A cable drag chain loops beside a robot's lift. Its moving end must hang from the lifting arm, well clear of the arm's side.

- Datum: the arm's flat side face, and the upright plane, square to it, in which the chain's end is screwed down.
- The chain is 60 mm wide and centred 184 mm out from the arm. Two M5 screws hold it, 28 mm apart, level with each other. It lies behind the plane; the space in front is free.
- The arm has two M6 threads at the same height, 44 and 60 mm in front of the plane.
- The chain and cables hang with about 50 N and jerk at each lift reversal.
- Ribs on the arm leave 100 mm free above the screws and as much below.
- The chain wears, and is changed on site.
- 120 a year, dusty room.

The arm's face and the chain's plane are square to each other, so the part is an L. One strip, folded once, avoids a weld and the warp that comes with it.

The long leg reaches 214 mm out, to the chain's far edge. It stands on edge, 30 mm high and 7.94 mm thick, so the hanging weight bends it the strong way: 50 N x 184 mm over 1190 mm³ is under 8 MPa. The thickness is there against sway when the lift reverses.

The short leg runs 72 mm forward along the arm. It has to pass the bend, with its 10 mm inner radius, before the two 6.6 mm screw holes at 44 and 60 mm. That leaves nearly 9 mm of metal beyond the last hole.

Two 5.5 mm holes take the chain's screws. S235 is laser-cut, folded, drilled and powder-coated, and either end can be unscrewed without disturbing the other.

CAD program (build123d, mm):

```python
"""Drag chain bracket, lying on its side: x is up, y runs out from the arm's face, and z runs forward from the chain's plane."""

from build123d import *

T8 = 7.94
CLEAR = {4: 4.5, 5: 5.5, 6: 6.6, 8: 9, 10: 11, 12: 13.5}


def grid(xs, ys):
    return [(x, y) for x in xs for y in ys]


def both(size):
    return -size, size


ARM_W = 160
DRAG_X = -264
DRAG_W = 60
DRAG_T = 36
DRAG_FRONT_Y = -196
DRAG_SCREWS, BRACKET_H, BRACKET_TAB, BRACKET_BEND = both(14), 30, 72, 10
BRACKET_Y = DRAG_FRONT_Y - DRAG_T / 2
BRACKET_SCREWS = (BRACKET_Y - 44, BRACKET_Y - 60)
CUT = Mode.SUBTRACT


def disc(d, z0, z1, at=((0, 0),), mode=Mode.ADD):
    with Locations(*[(x, y, (z0 + z1) / 2) for x, y in at]):
        Cylinder(d / 2, z1 - z0, mode=mode)


def bore(d, z0, z1, at=((0, 0),)):
    disc(d, z0, z1, at, CUT)


def barrel_y(d, y0, y1, at=((0, 0),), mode=Mode.ADD):
    with Locations(*[(x, (y0 + y1) / 2, z) for x, z in at]):
        Cylinder(d / 2, y1 - y0, rotation=(90, 0, 0), mode=mode)


def outline(*corners):
    """A polygon as a sketch; a third number rounds that corner."""
    area = sum(a[0] * b[1] - b[0] * a[1] for a, b in zip(corners, corners[1:] + corners[:1]))
    with BuildSketch(mode=Mode.PRIVATE) as sketch:
        Polygon(*[c[:2] for c in (corners if area > 0 else corners[::-1])], align=None)
        for corner in corners:
            if len(corner) > 2:
                fillet(sketch.vertices().sort_by_distance((*corner[:2], 0))[0], corner[2])
    return sketch.sketch


def bent_section(path, t, radius):
    """The section of folded sheet, in the YZ plane, about its middle line."""
    points = [Vector(*p) for p in path]
    ways = [(b - a).normalized() for a, b in zip(points, points[1:])]
    sides = []
    for side in (1, -1):
        row = []
        for k, point in enumerate(points):
            before, after = ways[max(k - 1, 0)], ways[min(k, len(ways) - 1)]
            mean = (before + after) / (1 + before.dot(after))
            corner = (point.X - side * t / 2 * mean.Y, point.Y + side * t / 2 * mean.X)
            inside = side * before.cross(after).Z > 0
            row.append((*corner, radius if inside else radius + t) if 0 < k < len(ways) else corner)
        sides += row[::side]
    return Plane.YZ * outline(*sides)


BRACKET_L = -ARM_W / 2 - DRAG_X + DRAG_W / 2
BRACKET_PATH = [(BRACKET_L, T8 / 2), (T8 / 2, T8 / 2), (T8 / 2, BRACKET_TAB)]
BRACKET_HOLES = grid([0], [BRACKET_L - DRAG_W / 2 + y for y in DRAG_SCREWS])

with BuildPart() as part:
    extrude(bent_section(BRACKET_PATH, T8, BRACKET_BEND), BRACKET_H / 2, both=True)
    bore(CLEAR[5], 0, T8, BRACKET_HOLES)
    barrel_y(CLEAR[6], 0, T8, grid([0], [BRACKET_Y - y for y in BRACKET_SCREWS]), CUT)

result = part.part
```
